One turn of this cam must cock a toy's kicking striker and let it go at once. Datum: the shaft's axis, with x along it, in mm.

The striker's finger is 6 wide, centred on x 0. Its flat face reaches up from below and ends level with the axis; the cam's rim passes it upward. It has to be drawn from 3 to 11 from the axis, against a spring that rises from 2.1 to 5.5 N, and then be free to jump back, until a rubber pad that gives 0.6 stops it. The motor gives 35 N mm at 85 rpm.

The striker waits cocked. A leaf switch stops the motor, which coasts another 20 to 55 degrees; when it stops, the striker must be fully cocked and must not have dropped. The leaf covers x −7.8 to −5.3 and rests 2.6 from the axis, on the side away from the finger. It closes when pushed out by 0.7 and bears 2.5. At assembly it slides on from the −x side.

The steel shaft is 2 across from the −x end up to x 1.2, then widens to 2.5 at x 1.5. A fixed boss ends at x −11. 200,000 a year.

The finger must fall free, so the profile is a snail with a radial step. It climbs from 2.2 to 11 mm over 270 degrees, or 1.87 mm/rad, and the spring then asks at most 5.5 × 1.87 = 10 N mm. Friction adds about 12 N mm, still within the motor's 35. The low part lies 0.8 mm inside the finger's end position and the pad gives only 0.6, so the cam never takes the blow.

After the climb comes a dwell of 65 degrees. The switch closes about 85 degrees before the drop, so after coasting the cam stops 30 to 65 degrees before it. That is on the dwell, though after the shortest coast only just.

A lobe reaching about 4.2 mm from the axis works the switch. It pushes the leaf 1.6 mm, between the 0.7 and 2.5 allowed. A ramp 2.7 mm long at its end lifts the leaf as it slides on.

Greased acetal slides well on the finger, and one moulding makes snail and lobe together, so their timing cannot be set wrongly. The bore is 1.96 mm, a press on the shaft.

The model, in build123d:

```python
"""Cam. Along z, which is the brief's x; here the finger lies toward +x and the leaf toward -x. The snail draws the striker back and drops it; the lobe presses the parking switch."""

import math
from build123d import *

DRAFT = 0.6
PRESS = 0.04
CAM_SEAT_D = 2
CAM_R = 11
CAM_BASE_R = 2.2
CAM_T = 3
CAM_PARK, CAM_DWELL, CAM_RISE = 35, 65, 270  # degrees; the switch closes about 85 before the drop, and the motor coasts 20 to 55
LOBE_R, LOBE_NOSE_R, LOBE_X, LOBE_RAMP = 4.2, 1.8, -10.8, 2.7  # the ramp lifts the switch's leaf as the gearbox is closed


def spot(axis, u, v, w):
    """The point w along an axis, with u and v on the other two in their order."""
    return Vector({"x": (w, u, v), "y": (u, w, v), "z": (u, v, w)}[axis])


def rod(axis, at, d, start, end, draft=DRAFT):
    """A round boss or pocket, d across at start, narrowing by the draft."""
    plane, length = Plane(spot(axis, *at, start), z_dir=spot(axis, 0, 0, end - start)), abs(end - start)
    if not draft:
        return Solid.make_cylinder(d / 2, length, plane)
    return Solid.make_cone(d / 2, d / 2 - length * math.tan(math.radians(draft)), length, plane)


def bore(axis, at, d, start, end):
    return rod(axis, at, d, start, end, 0)


def seat_bore(axis, at, mouth, end, d, draft=0):
    """A core-pin hole with its lead-in."""
    return rod(axis, at, d, mouth, end, draft).fuse(rod(axis, at, d + 0.6, mouth, mouth + math.copysign(0.4, end - mouth), 40))


def polar(at, r, angle):
    return at[0] + r * math.cos(math.radians(angle)), at[1] + r * math.sin(math.radians(angle))


top, foot = CAM_DWELL - CAM_PARK, CAM_DWELL - CAM_PARK + CAM_RISE
at = lambda r, angle: polar((0, 0), r, angle)
with BuildPart() as cam:
    with BuildSketch(Plane.XY.offset(-CAM_T / 2)):
        with BuildLine():
            CenterArc((0, 0), CAM_R, -CAM_PARK, CAM_DWELL)
            Spline(*(at(CAM_R - (CAM_R - CAM_BASE_R) * k / 18, top + CAM_RISE * k / 18) for k in range(19)))
            CenterArc((0, 0), CAM_BASE_R, foot, 360 - CAM_DWELL - CAM_RISE)
            Line(at(CAM_BASE_R, -CAM_PARK), at(CAM_R, -CAM_PARK))
        make_face()
    extrude(amount=CAM_T)
    add(rod("z", (0, 0), 2 * CAM_BASE_R - 0.04, -CAM_T / 2, LOBE_X))
    ramp = Solid.make_cone(CAM_BASE_R - 0.3, LOBE_R + 0.1, LOBE_RAMP, Plane.XY.offset(LOBE_X)).fuse(bore("z", (0, 0), 2 * LOBE_R + 0.2, LOBE_X + LOBE_RAMP, 0))
    add(rod("z", (LOBE_NOSE_R - LOBE_R, 0), 2 * LOBE_NOSE_R + 0.08, -CAM_T / 2, LOBE_X) & ramp)
    add(seat_bore("z", (0, 0), CAM_T / 2, LOBE_X, CAM_SEAT_D - PRESS), mode=Mode.SUBTRACT)

result = cam.part
```
